- Job: a cross member that ties the two inner chassis rails of a small kit robot together, behind its lift towers. Pupils also mount extras on it.
- Datum: midway between its two bolts, on the rails' flat tops. The bolts are 8-32 UNC, at 50.8 mm left and right.
- Extras bolt on from above and, with the receivers off, from behind, on a 12.7 mm grid of 4.6 mm square holes. Near the ends, some must be able to sit between grid places.
- Room: towers 17.8 mm ahead of the datum, receiver cases 16 mm behind it, wheels 98 mm to each side. A controller case reaches back to 11.5 mm ahead of the datum, with its underside 1.2 mm above the rails. The receivers' cords plug in from the front: the plugs reach forward to 13.8 mm behind the datum, with their undersides 13.6 mm above the rails, and are drawn out forward over the cross member.
- Load: in a skidding turn each rear wheel pushes its rail sideways with about 3.5 N, 72 mm below the joint.
- Indoors, dry, often handled.
- 10,000 a year.

The load is small: 3.5 N × 72 mm is 0.25 N m at each joint. What matters is a flat seat, many holes and a low price. I use 1.2 mm DC01 strip, pierced, trimmed and bent in a progressive die, then zinc plated. The thickness just fits under the controller case.

The section is an L. The web lies on the rails and has two rows of 12 holes with a staggered row of 11 between them. The bolts go through the staggered row. The chassis rails' tops lie 45.8 to 58.35 mm from the middle, so they block the holes of the full rows at 44.45 and 57.15 mm on each side: an 8-32 screw can't pass there. The other 16 of the 24 stay free for extras. The flange stands at the rear, clear of the controller, and rises 11.35 mm above the web. It stiffens the strip and, with the receivers off, takes extras from behind.

At each end of the flange the first two holes are joined into a slot 17.3 mm long, where a screw can sit off the grid. The rail is 152.4 mm long, which carries the grid past both joints. Its free corners are rounded to 1.5 mm for handling.

CAD program (CadQuery, mm):

```python
"""Short rail. The origin is in the inside corner of the L, at mid-length: 12.7 mm behind the brief's datum and 1.2 mm above it. y runs forward, z up."""

import cadquery as cq

P = 12.7  # hole pitch
HOLE = 4.6  # square hole
T = 1.2
BEND_R = 0.6
CORNER_R = 1.5
FLANGE_EDGE = 5.0
SHELF_HOLES = 12


def row(count):
    """The places of a row of holes, about its middle."""
    return [(k - (count - 1) / 2) * P for k in range(count)]


def web_holes(count, first):
    """Two rows and the staggered row between them, as (along, from the corner)."""
    return [(x, first + k * P) for x in row(count) for k in (0, 1)] + [(x, first + P / 2) for x in row(count - 1)]


def flange_holes(count, slot):
    """One row as (along, length); hole number slot, counted from either end, is joined to the next."""
    places = row(count)
    slots = [] if slot is None else [places[slot] + P / 2, places[-1 - slot] - P / 2]
    return [(x, HOLE) for x in places if all(abs(x - s) > P for s in slots)] + [(s, P + HOLE) for s in slots]


def bent_strip(length, web, flange):
    """An L along x: the web's inner face is z = 0, the flange's is y = 0."""
    return (
        cq.Workplane("YZ")
        .polyline([(-T, -T), (web, -T), (web, 0), (0, 0), (0, flange), (-T, flange)])
        .close()
        .extrude(length / 2, both=True)
        .edges(cq.selectors.NearestToPointSelector((0, 0, 0)))
        .fillet(BEND_R)
        .edges(cq.selectors.NearestToPointSelector((0, -T, -T)))
        .fillet(BEND_R + T)
        .edges("(|Z and >Y) or (|Y and >Z)")
        .fillet(CORNER_R)
    )


count = SHELF_HOLES
end = P / 2
slot = 0
edge = FLANGE_EDGE

blank = bent_strip((count - 1) * P + 2 * end, 2 * P, P / 2 + edge)
piece = blank.cut(cq.Workplane("XY").pushPoints(web_holes(count, P / 2)).rect(HOLE, HOLE).extrude(-T))
for x, length in flange_holes(count, slot):
    piece = piece.cut(cq.Workplane("XZ").center(x, P / 2).rect(length, HOLE).extrude(T))

result = piece
```
